Design the right side wall of a benchtop machine's base. Measure forward from its rear edge, up from its bottom edge, and inward from its outer face.

- Floor plate, 8 mm thick, flush with the bottom: M4 screws at 140, 330 and 520 forward, 4 up.
- Rear panel's flange: M4 at 13 forward, 30 and 100 up.
- Bridge upright, clamped through the wall to a block inside: M6 at 55.5 and 79.5 forward, 40 and 100 up.
- Deck, its underside 123.8 up: held by M4 screws from above, 13 inward, at 40 and 421 forward. It comes off for service.
- Console, a 1.2 mm sheet that covers the wall's front edge: its outside lies level from 450.3 to 477 forward, 125 up, slopes at 52° to 549.7 forward, 32 up, then drops straight.

The wall is visible and gets wiped. The upright only squeezes it. 120 a year.

The wall closes the base and is squeezed under the upright, but carries no bending of its own. 1.2 mm DC01 sheet is enough, laser-cut, bent once and powder coated white.

The top edge turns inward as a 22 mm flange that bears the deck. A thread cut in 1.2 mm would have under two turns of M4, so the flange has two 5.4 mm holes for self-clinching nuts, which are masked during coating. All other screws pass through plain clearance holes into their neighbours.

The front edge follows the console's slope one sheet thickness inside its outer face. The console laps over it, and the corner can be welded and ground flush before coating. The flange stops 3 mm short of the console's upper bend and 3 mm short of the rear edge, which leaves room for the bends of both neighbours.

CAD program (OpenSCAD, mm):

```openscad
// Right side panel. x points outward, y to the rear, z up; the outer face lies at x = 218, the rear edge at y = 450, the bottom edge at z = 15.

$fn = 96;
eps = 0.1;

M4_CLEARANCE = 4.5;  // ISO 273, medium
M6_CLEARANCE = 6.6;
CLINCH_HOLE = 5.4;  // self-clinching M4 nuts

SHEET = 1.2;  // bent to an inside radius of one thickness
BASE_HALF = 218;
BASE_REAR = 450;
DECK_Z = 140;
INNER_HALF = BASE_HALF - SHEET;
FOOT_H = 15;
CHASSIS_T = 8;
FLOOR = FOOT_H + CHASSIS_T;
LIP = 27;
SLOPE = 52;
SLOPE_L = 118;
NOSE_Y = -LIP - SLOPE_L * cos(SLOPE);
NOSE_Z = DECK_Z - SLOPE_L * sin(SLOPE);
FLANGE_X = 196;  // the side panels' top flange
FLANGE_Y = [-24, 447];
POST_Y = 382.5;

// Screw positions: [y, z] in the web, [x, y] in the flange
SHELL_SCREWS = [for (y = [-70, 120, 310]) [y, FLOOR - CHASSIS_T / 2]];
REAR_SCREWS = [for (z = [45, 115]) [437, z]];
DECK_SCREWS = [for (y = [29, 410]) [205, y]];
POST_SCREWS = [for (y = [-12, 12], z = [55, 115]) [POST_Y + y, z]];

top = DECK_Z - SHEET;
inset = SHEET / sin(SLOPE);
shoulder = top - 2 * SHEET;  // where the flange's bend begins
knee = NOSE_Z - SHEET * tan((90 - SLOPE) / 2);

function slope_y(z) = inset - LIP - (DECK_Z - z) / tan(SLOPE);

function arc(centre, r, from, to, steps = $fn / 4) =
    [for (i = [0 : steps])
        let (a = from + (to - from) * i / steps)
        centre + r * [cos(a), sin(a)]];

module holes(points, d) {
    for (p = points)
        translate(p)
            translate([0, 0, -eps])
                cylinder(d = d, h = SHEET + 2 * eps);
}

// The upright sheet, drawn in y and z, with its screw holes
module web() {
    translate([INNER_HALF, 0, 0])
        rotate([90, 0, 90])
            linear_extrude(SHEET)
                polygon([
                    [NOSE_Y + SHEET, FOOT_H],
                    [BASE_REAR, FOOT_H],
                    [BASE_REAR, shoulder - 1],
                    [slope_y(shoulder - 1), shoulder - 1],
                    [slope_y(knee + 1), knee + 1],
                    [NOSE_Y + SHEET, knee - 1]
                ]);
}

// The bent top flange, drawn in x and z
module flange() {
    bend = [BASE_HALF - 2 * SHEET, shoulder];
    translate([0, FLANGE_Y[1], 0])
        rotate([90, 0, 0])
            linear_extrude(FLANGE_Y[1] - FLANGE_Y[0])
                polygon(concat(
                    [[BASE_HALF, shoulder - 5]],
                    arc(bend, 2 * SHEET, 0, 90),
                    [[FLANGE_X, top], [FLANGE_X, top - SHEET]],
                    arc(bend, SHEET, 90, 0),
                    [[INNER_HALF, shoulder - 5]]
                ));
}

difference() {
    union() {
        web();
        flange();
    }
    translate([INNER_HALF, 0, 0])
        rotate([90, 0, 90]) {
            holes(SHELL_SCREWS, M4_CLEARANCE);
            holes(REAR_SCREWS, M4_CLEARANCE);
            holes(POST_SCREWS, M6_CLEARANCE);
        }
    translate([0, 0, top - SHEET])
        holes(DECK_SCREWS, CLINCH_HOLE);
}
```
